- Job: hold the video aerials at a quadcopter's tail, pointing up and back.
- Users fit one aerial with a 3.5 mm stem in the middle, or two with 2.8 mm stems at the sides, and swap them by hand.
- The middle aerial's lead is a 1.13 mm coaxial cable that has to enter from the side. The side leads have small plugs (U.FL) and go down the bores.
- Datum: middle of the flight boards at ground level; y toward the tail, z up.
- Two 4 mm standoffs at (±8, 63.5). The free length is z = 22 to 29, between another fitting's sleeves and a plate.
- The plate above ends at y = 66.8. A notch in its middle, 11 mm wide at the mouth, reaches in to y = 60.6 and lets the leads through.
- A GPS tray lies below and behind, starting near y = 71, z = 22.
- Vibration and crashes; 400 a year.

The aerials must grip without screws and still pull out by hand. Each socket is slit, and three small ribs in its mouth pinch the stem by 0.2 mm. The middle socket has a 3.7 mm bore and the side ones 3 mm.

PA12 is too stiff to part a hairline slit for a cable. All three slits are therefore 1.3 mm wide, run the socket's full length and open through the shelf's front edge, so that a lead slips in from the side.

The side aerials need this as much as the middle one. A U.FL plug is about 2.7 mm wide and 2 mm high, so 3.4 mm across its corners: 0.4 mm too much for the 3 mm bore, and 0.8 mm too much for the 2.6 mm between the ribs. The plug therefore stays outside and goes down through the plate's notch, and only the lead is laid in the bore. The side slits turn outward by 10 degrees, as straight ones would run into the middle slit at the shelf's underside. Behind the bores the shelf stays whole, about 3 mm wide.

The side sockets fan out at 31 degrees from a shelf that slopes down toward the tail by 30 degrees. Thin webs and a conical skirt brace them. Two sleeves, 7 mm high, fill the free length on the standoffs, and gussets tie them to the shelf. Powder printing makes the angled bores and fine ribs in one piece.

The part in CadQuery (millimetres):

```python
"""Antenna seat. Three sockets in a fan on a sloping shelf, for one video aerial or two."""

import math
import cadquery as cq

PLATE_T = 2  # bottom, middle and top plate
ARM_T = 4
BAY_H = 19  # free height over the middle plate
Z_BOTTOM = 2  # underside of the bottom plate
Z_ARM = Z_BOTTOM + PLATE_T
Z_MIDDLE = Z_ARM + ARM_T
Z_DECK = Z_MIDDLE + PLATE_T
Z_TOP = Z_DECK + BAY_H
EDGE_BREAK = 0.3  # lead-in and edge chamfers
REAR_POST = (8, 63.5)
POST_D = 4
PLAY = 0.2  # a side, between a print and what it is pushed onto
SLEEVE_R = 3.1  # round a standoff
OVERLAP = 1  # by which a web reaches into what it joins
TAIL_TILT = 30
TAIL = cq.Plane(origin=(0, 71, 26.2), xDir=(1, 0, 0), normal=(0, math.sin(math.radians(TAIL_TILT)), math.cos(math.radians(TAIL_TILT))))
Z_SEATS = 22  # where the antenna seat's sleeves stand on the GPS seat's
SHELF_T = 2.4
SHELF = [(0, -4.4, 3), (5.4, -5.2, 1), (5.4, -7.3, 0), (10.7, -7.3, 0), (11.3, 2.2, 1.5), (7, 0.8, 3), (3.8, 4.8, 4)]
GUSSET = [(64, 23), (66.2, 23), (69.5, 25.4), (64, 28.5)]  # from a sleeve to the shelf: y, z
WEB_W = 4  # of the gussets
FAN_HUB, FAN_ANGLE = 4.5, 31  # the sockets meet this far under the shelf's face
MAIN_SOCKET = (6.4, 3.7, 17.7)  # outside, bore, length from the hub
SIDE_SOCKET = (5.8, 3, 14.6)
SIDE_LEAN = 6
SKIRT_D, SKIRT_H = 8.6, 8
FAN_WEB, FAN_WEB_T = [(2, -1), (4.8, 9.4)], 1.6  # x and height over the shelf
LEAD_SLIT_W = 1.3  # lets a 1.13 coaxial lead into a socket, which is too stiff to part a hairline; a U.FL plug doesn't pass the side bores
SLIT_TURN = 10  # the side slits turn outward, clear of the middle one at the shelf's underside
AERIAL_RIB_R, AERIAL_RIB_H, AERIAL_RIB_L = 0.6, 0.2, 3  # three in each mouth pinch a stem of 3.5 or 2.8 by 0.2


def both_sides(half):
    """The corners of a right half, and their mirror images on the left."""
    return half + [(-x, *rest) for x, *rest in reversed(half) if x]


def pair(x, y):
    return [(x, y), (-x, y)]


def turn(axis, angle):
    return cq.Location(cq.Vector(0, 0, 0), cq.Vector(*axis), angle)


def sleeve_bores(post, bottom, top):
    """What a print's two sleeves leave free for their standoffs, with a lead-in at the lower end."""
    r = POST_D / 2 + PLAY
    height = top - bottom
    bore = (
        cq.Workplane("XZ")
        .polyline([(0, 0), (r + EDGE_BREAK, 0), (r, EDGE_BREAK), (r, height), (0, height)])
        .close()
        .revolve(360, (0, 0, 0), (0, 1, 0))
        .val()
    )
    return (
        cq.Workplane("XY", origin=(0, 0, bottom))
        .pushPoints(pair(*post))
        .eachpoint(lambda loc: bore.moved(loc), useLocalCoordinates=True)
    )


def aerial_rib():
    """It hangs under a socket's mouth; its round end leads the stem in."""
    return (
        cq.Workplane("XY", origin=(0, 0, -EDGE_BREAK - AERIAL_RIB_L))
        .circle(AERIAL_RIB_R)
        .extrude(AERIAL_RIB_L)
        .edges("%CIRCLE")
        .fillet(AERIAL_RIB_R - 0.1)
        .val()
    )


hub = TAIL.location * cq.Location(cq.Vector(0, 0, -FAN_HUB))
sockets = [(hub, *MAIN_SOCKET)] + [
    (hub * turn((1, 0, 0), SIDE_LEAN) * turn((0, 1, 0), side * FAN_ANGLE), *SIDE_SOCKET) for side in (1, -1)
]
slits = [(-90, SKIRT_D, LEAD_SLIT_W, MAIN_SOCKET[2])] + [(way, SKIRT_D, LEAD_SLIT_W, SIDE_SOCKET[2]) for way in (SLIT_TURN - 90, -SLIT_TURN - 90)]

# shelf
corners = both_sides(SHELF)
seat = cq.Workplane(TAIL).polyline([c[:2] for c in corners]).close().extrude(-SHELF_T)
for x, y, radius in corners:
    if radius:
        middle = TAIL.toWorldCoords((x, y, -SHELF_T / 2)).toTuple()
        seat = seat.edges(cq.selectors.NearestToPointSelector(middle)).fillet(radius)
seat = seat.cut(cq.Workplane("XY", origin=(0, 71, Z_TOP)).rect(60, 60).extrude(20))

for place, d, _, length in sockets:
    seat = seat.union(cq.Workplane(cq.Plane(place)).circle(d / 2).extrude(length))

# skirt round the middle socket
skirt = cq.Solid.makeCone(SKIRT_D / 2, MAIN_SOCKET[0] / 2 - PLAY, SKIRT_H, TAIL.origin, TAIL.zDir)
seat = seat.union(cq.Workplane(obj=skirt))

# webs between the sockets
webs = (
    cq.Workplane(cq.Plane(TAIL.location * turn((1, 0, 0), 90 + SIDE_LEAN)))
    .polyline(both_sides(FAN_WEB))
    .close()
    .extrude(FAN_WEB_T / 2, both=True)
)
seat = seat.union(webs)
seat = seat.cut(cq.Workplane(TAIL).workplane(offset=-SHELF_T).rect(60, 60).extrude(-20))

for place, _, bore, length in sockets:
    seat = seat.cut(cq.Workplane(cq.Plane(place)).circle(bore / 2).extrude(length + OVERLAP))

rib = aerial_rib()
for (place, _, bore, length), (way, reach, width, depth) in zip(sockets, slits):
    mouth = cq.Plane(place * cq.Location(cq.Vector(0, 0, length)) * turn((0, 0, 1), way))
    seat = seat.cut(cq.Workplane(mouth).center(reach / 2, 0).rect(reach, width).extrude(-depth))
    ribs = (
        cq.Workplane(mouth)
        .polarArray(bore / 2 + AERIAL_RIB_R - AERIAL_RIB_H, 60, 360, 3)
        .eachpoint(lambda loc: rib.moved(loc), useLocalCoordinates=True)
    )
    seat = seat.union(ribs)

# sleeves and their gussets
seat = seat.union(
    cq.Workplane("XY", origin=(0, 0, Z_SEATS)).pushPoints(pair(*REAR_POST)).circle(SLEEVE_R).extrude(Z_TOP - Z_SEATS)
)
for x, _ in pair(*REAR_POST):
    seat = seat.union(cq.Workplane("YZ", origin=(x, 0, 0)).polyline(GUSSET).close().extrude(WEB_W / 2, both=True))
seat = seat.cut(sleeve_bores(REAR_POST, Z_SEATS, Z_TOP))

result = seat
```
